Between the two decks of a changeover switch, the rear deck's lid needs a cover. Coordinates: x from the first pole's middle, y from the deck's middle.

- The lid is flat and 3 mm thick. Its six 4.2 × 16 tapping screws, at x = 32.5, 97.5 and 162.5, y = ±76, have 8 mm heads. They should hold the cover too, with at least 10 mm left in the deck.
- Spacers stand at each end, with faces at x = −23 and 225.
- The front deck begins 44 mm ahead of the lid. When it breaks a current, it blows hot gas backward at this cover.
- Phase barriers slide in from the front at the same three x, above and below. Their slots in the deck are 4.5 mm wide from y = 84 to 89.5, then 1.5 mm to 91.5, and must continue here.
- A live copper link passes at y = −84.5, from x = 175 to 215.

No load beyond handling. We build 3,000 a year.

Hot gas strikes this cover, so it is PC-ABS of grade V0, which puts itself out. Injection moulding gives the barrier slots and screw wells in one shot.

It is a shell 16 mm deep, open toward the lid. That leaves 28 mm before the front deck, in which the gas can spread and escape.

The screws are only 16 mm long, so their heads sit at the bottom of wells, on a floor of 2.5 mm. With the lid's 3 mm, 10.5 mm of each screw remain for the deck. The wells are at least 9.3 mm wide, to clear the 8 mm heads.

The main walls are 2.5 mm. Behind the face, a rib 1.3 mm thick stands on the lid at each partition and props the face; it is thin so that no sink mark shows. The pairs of ribs that form the barrier slots are cored for the same reason. Each end keeps 0.3 mm from its spacer, and the flat lower side ends at y = −84, just clear of the link.

The part in build123d (millimetres):

```python
"""Inner cover."""

from math import radians, sin, tan
from build123d import *

DRAFT = 0.6
SLIP = 0.3  # play a side, between long mouldings
PITCH = 65
POLES = [k * PITCH for k in range(4)]
PARTITIONS = [x + PITCH / 2 for x in POLES[:-1]]
DECK_LEFT, DECK_RIGHT, DECK_HALF = -43, 245, 84
DECK_HOLE = 4.6
DECK_COUNTERBORE = 9
LID_SCREW_Y = 76
LID_SCREWS = [(x, s * LID_SCREW_Y) for x in PARTITIONS for s in (1, -1)]
SUPPORT_WIDTH = 20
SUPPORT_X = (DECK_LEFT, DECK_RIGHT - SUPPORT_WIDTH)
RIB_FOOT, RIB_TOP, RIB_CREST, RIB_SLOT, RIB_NECK, RIB_LIP = 15.5, 12, DECK_HALF + 7.5, 4.5, 1.5, 2
COVER_WALL = 2.5
FLANGE_HALF = 60
INNER_COVER_DEPTH = 16
COVER_RIB, COVER_ROOT, RIB_CORING, WELL_WALL = 1.3, 0.8, (2.4, 4), 1.8


def outline(corners, plane=Plane.XY):
    """A sketch through corners (x, y), or (x, y, radius) where they are rounded."""
    if sum(a[0] * b[1] - b[0] * a[1] for a, b in zip(corners, corners[1:] + corners[:1])) < 0:
        corners = corners[::-1]
    turns = []
    for before, corner, after in zip(corners[-1:] + corners, corners, corners[1:] + corners[:1]):
        point, radius = Vector(corner[:2]), sum(corner[2:])
        back, on = (Vector(before[:2]) - point).normalized(), (Vector(after[:2]) - point).normalized()
        half = radians(back.get_angle(on)) / 2
        crown = point + (back + on).normalized() * (radius / sin(half) - radius) if radius else point
        turns.append([point + back * radius / tan(half), crown, point + on * radius / tan(half)] if radius else [point])
    edges = []
    for turn, following in zip(turns, turns[1:] + turns[:1]):
        if len(turn) > 1:
            edges.append(Edge.make_three_point_arc(*turn))
        if (following[0] - turn[-1]).length > 1e-6:
            edges.append(Edge.make_line(turn[-1], following[0]))
    with BuildSketch(plane) as sketch:
        add(Face(Wire(edges)))
    return sketch.sketch


def oblong(x0, x1, y0, y1, radius=0):
    return [(x0, y0, radius), (x1, y0, radius), (x1, y1, radius), (x0, y1, radius)]


def centred(width, height, radius=0, at=(0, 0)):
    return oblong(at[0] - width / 2, at[0] + width / 2, at[1] - height / 2, at[1] + height / 2, radius)


def flipped(corners, sx=1, sy=-1):
    return [(sx * c[0], sy * c[1], *c[2:]) for c in reversed(corners)]


def row(xs, y=0):
    return [(x, y) for x in xs]


def pad(corners, start, end, spots=((0, 0),), twin=False, draft=DRAFT, mode=Mode.ADD):
    """A moulded block that narrows from start to end; twin repeats it below the middle."""
    block = extrude(outline(corners), amount=abs(end - start), taper=draft, mode=Mode.PRIVATE)
    if end < start:
        block = block.mirror(Plane.XY)
    with Locations(*[(x, y, start) for x, y in spots]):
        add([block, block.mirror(Plane.XZ)] if twin else block, mode=mode)


def pocket(corners, start, end, spots=((0, 0),), twin=False, draft=DRAFT):
    pad(corners, start, end, spots, twin, draft, Mode.SUBTRACT)


def boss(diameter, start, end, spots=((0, 0),), plane=Plane.XY, draft=0, mode=Mode.ADD):
    """Round bodies along the plane's normal, which narrow from start to end by the draft."""
    length = abs(end - start)
    places = [plane.location * Pos(x, y, (start + end) / 2) * Rot(180 * (end < start), 0, 0) for x, y in spots]
    with Locations(*places):
        if draft:
            Cone(diameter / 2, diameter / 2 - length * tan(radians(draft)), length, mode=mode)
        else:
            Cylinder(diameter / 2, length, mode=mode)


def bore(diameter, start, end, spots=((0, 0),), plane=Plane.XY, draft=0):
    boss(diameter, start, end, spots, plane, draft, Mode.SUBTRACT)


def at_level(shapes, level):
    return shapes.filter_by_position(Axis.Z, level - 0.01, level + 0.01)


def deck_plan(left, right, half, corner, feature=()):
    """An oblong whose long sides have a feature between each two poles; this is given by its right half."""
    both_halves = [*flipped(feature, -1, 1), *feature]
    edge = [(left, half, corner), *[(x + c[0], *c[1:]) for x in PARTITIONS for c in both_halves], (right, half, corner)]
    return edge + flipped(edge)


BARRIER_RIB = [(RIB_SLOT / 2, DECK_HALF, COVER_ROOT), (RIB_SLOT / 2, RIB_CREST - RIB_LIP, COVER_ROOT), (RIB_NECK / 2, RIB_CREST - RIB_LIP), (RIB_NECK / 2, RIB_CREST),
               (RIB_TOP / 2, RIB_CREST, 1.2), (RIB_FOOT / 2, DECK_HALF, COVER_ROOT)]


def cover_shell(part, left, right, depth, ceiling, well=()):
    rib = (RIB_SLOT + RIB_FOOT - 1) / 4
    pad(deck_plan(left, right, DECK_HALF, 0.5, BARRIER_RIB), 0, depth)
    # Hollow behind, with a rib between the poles and the barrier ribs cored
    pocket(deck_plan(left + COVER_WALL, right - COVER_WALL, DECK_HALF - COVER_WALL, 1, well), 0, ceiling)
    pad(centred(COVER_RIB, 2 * FLANGE_HALF, 0.5), ceiling, 0, row(PARTITIONS))
    pocket(centred(*RIB_CORING, 1.1, (0, DECK_HALF + 1.5)), 0, ceiling, row(x + s * rib for x in PARTITIONS for s in (1, -1)), twin=True)
    fillet(at_level(part.edges(), ceiling), COVER_ROOT)


inner, side = DECK_HALF - COVER_WALL, DECK_COUNTERBORE / 2 + SLIP
wall = [(side + WELL_WALL, LID_SCREW_Y - side - WELL_WALL, side + 1), (side + WELL_WALL, inner, 1)]
with BuildPart() as part:
    cover_shell(part, SUPPORT_X[0] + SUPPORT_WIDTH + SLIP, SUPPORT_X[1] - SLIP, INNER_COVER_DEPTH, INNER_COVER_DEPTH - COVER_WALL, wall)
    # Wells for the lid's screws
    pocket(oblong(-side, side, LID_SCREW_Y - side, inner, side - 1), INNER_COVER_DEPTH, COVER_WALL, row(PARTITIONS), twin=True)
    fillet(at_level(part.edges(), COVER_WALL), COVER_ROOT)
    bore(DECK_HOLE, 0, COVER_WALL, LID_SCREWS)

result = part.part
```
